This is one side wall of a carriage that climbs a square column, 60 a year. Positions count forward from the column's centre and up from the carriage's middle. The wall butts against the back of a front plate at 158 mm, and its inner face lies 215 mm to the side. Inside, guide pads 48 x 75 mm bear at 0 and ±110 mm, each pushing or pulling with up to 2.9 kN; braces 15 mm thick join wall and front plate at ±110 mm, and end 26 mm forward. A switch bracket screws on inside at 39 and ±30 mm. Outside sits a 110 x 140 mm junction box, centred at 95 and -20 mm. Leads enter it at 68 and ±22, at 100 and 130 and +23, and at 115 and -70 mm. The moving mass should be low, and the metal must be earthed.

The pads pull behind the end of the braces, so the wall's thickness follows from bending. From the last brace screw, at 40 mm, 2.9 kN gives 116 N m. A strip as wide as the pad, less the 11 mm screw seat, is 64 mm: 116,000 / (64 x 12² / 6) = 76 MPa, well within 6061-T6 at 12 mm.

The plate is laser-cut, 182 x 300 mm, and ends level with the pads' rear edge. Its front edge is milled, because that edge sets the carriage square. It has five M6 threads at 65 mm pitch and two pin holes.

Each pad gets four M8 screws and a pin, and each brace two M6 screws. Their heads are sunk into the outer face.

Five 12 mm holes take rubber grommets for the leads. M5 threads hold the box, the switch bracket and the earth screw. The part is anodised, with seats and threads masked.

The part in OpenSCAD (millimetres):

```openscad
// Far side plate. Its origin lies on the inner face, at the column's centre and the carriage's middle; x points backward, y down and z outward.

$fn = 96;
eps = 0.01;

BOTH = [-1, 1];
PITCH_M6 = 1;
TAP_DRILL_M6 = 5;
CLEAR_M6 = 6.6;
CLEAR_M8 = 9;
COUNTERBORE_M6 = [11, 6.5];  // diameter, depth
COUNTERBORE_M8 = [15.5, 5];
DRILL_POINT = 140;
PIN_D = 6;
CORNER_PIN_L = 40;
PIN_ROOM = 2;
CARRIAGE_H = 300;
CARRIAGE_T = 12;
CARRIAGE_X = -170;
INNER_X = CARRIAGE_X + CARRIAGE_T;
SIDE_SCREWS = [for (k = [-2:2]) 65 * k];
CORNER_PIN_SPAN = 80;
WEB_SPAN = 220;
CARRIER_W = 48;
CARRIER_SCREWS = [24, 44];
WEB_SIDE_SCREWS = [25, 118];
BUSHING_D = 12;
SWITCH_SPAN = 44;
ANGLE_SCREWS = [60, 29];
LIFT_SWITCH_X = -68;
BOOM_SWITCH_Z = 23;
JUNCTION_X = -95;
JUNCTION_Z = -20;
MOTOR_LEAD_X = -115;
MOTOR_LEAD_Z = -70;
SWITCH_LEAD_X = [-100, -130];
TAP_D = 5;
EDGE_TAP_D = 6;
EDGE_TAP_DEPTH = 13;

function span(size) = [for (i = BOTH) i * size / 2];

JUNCTION_SCREWS = [[JUNCTION_X - 40, JUNCTION_Z - 20], [JUNCTION_X + 38, JUNCTION_Z - 55]];
JUNCTION_EARTH = [JUNCTION_X - 40, JUNCTION_Z - 42];
JUNCTION_LEADS = concat(
    [[MOTOR_LEAD_X, MOTOR_LEAD_Z]],
    [for (x = SWITCH_LEAD_X) [x, BOOM_SWITCH_Z]],
    [for (z = span(SWITCH_SPAN)) [LIFT_SWITCH_X, z]]
);

SIDE_CARRIER_HOLES = [
    for (middle = span(WEB_SPAN), x = span(CARRIER_SCREWS[0]), z = span(CARRIER_SCREWS[1]))
        [x, z + middle]
];
CORNER_PIN_DEPTH = (CORNER_PIN_L - CARRIAGE_T) / 2 + PIN_ROOM;
SIDE_CARRIER_PINS = [for (z = span(WEB_SPAN)) [0, z]];
SIDE_WEB_HOLES = [for (u = WEB_SIDE_SCREWS, z = span(WEB_SPAN)) [INNER_X + u, z]];
ANGLE_TAPS = [for (z = span(ANGLE_SCREWS[0])) [LIFT_SWITCH_X + ANGLE_SCREWS[1], z]];

// Holes of the far side plate, from their x and their height over its middle. The plate's y points down.
module through_far_side(spots, d) {
    for (spot = spots)
        translate([spot[0], -spot[1], -eps])
            cylinder(d = d, h = CARRIAGE_T + 2 * eps);
}

module sunk_far_side(spots, d, counterbore) {
    through_far_side(spots, d);
    for (spot = spots)
        translate([spot[0], -spot[1], CARRIAGE_T - counterbore[1]])
            cylinder(d = counterbore[0], h = counterbore[1] + eps);
}

// A blind hole along z, with the drill's point at its end.
module stopped_hole(d, depth) {
    rotate_extrude()
        polygon([
            [0, -eps],
            [d / 2, -eps],
            [d / 2, depth],
            [0, depth + d / 2 / tan(DRILL_POINT / 2)]
        ]);
}

module blind_tap() {
    translate([0, 0, -eps])
        cylinder(d = EDGE_TAP_D, h = EDGE_TAP_DEPTH + eps);
    stopped_hole(TAP_DRILL_M6, EDGE_TAP_DEPTH + 3 * PITCH_M6);
}

// Places holes in the edge at INNER_X, going in along x.
module in_edge(ys) {
    for (y = ys)
        translate([INNER_X, y, CARRIAGE_T / 2])
            rotate([0, 90, 0])
                children();
}

module side_plate() {
    difference() {
        translate([INNER_X, -CARRIAGE_H / 2, 0])
            cube([CARRIER_W / 2 - INNER_X, CARRIAGE_H, CARRIAGE_T]);

        sunk_far_side(SIDE_CARRIER_HOLES, CLEAR_M8, COUNTERBORE_M8);
        through_far_side(SIDE_CARRIER_PINS, PIN_D);
        sunk_far_side(SIDE_WEB_HOLES, CLEAR_M6, COUNTERBORE_M6);
        in_edge(SIDE_SCREWS) blind_tap();
        in_edge(span(CORNER_PIN_SPAN)) stopped_hole(PIN_D, CORNER_PIN_DEPTH);

        through_far_side(JUNCTION_LEADS, BUSHING_D);
        through_far_side(JUNCTION_SCREWS, TAP_D);
        through_far_side([JUNCTION_EARTH], TAP_D);
        through_far_side(ANGLE_TAPS, TAP_D);
    }
}

side_plate();
```
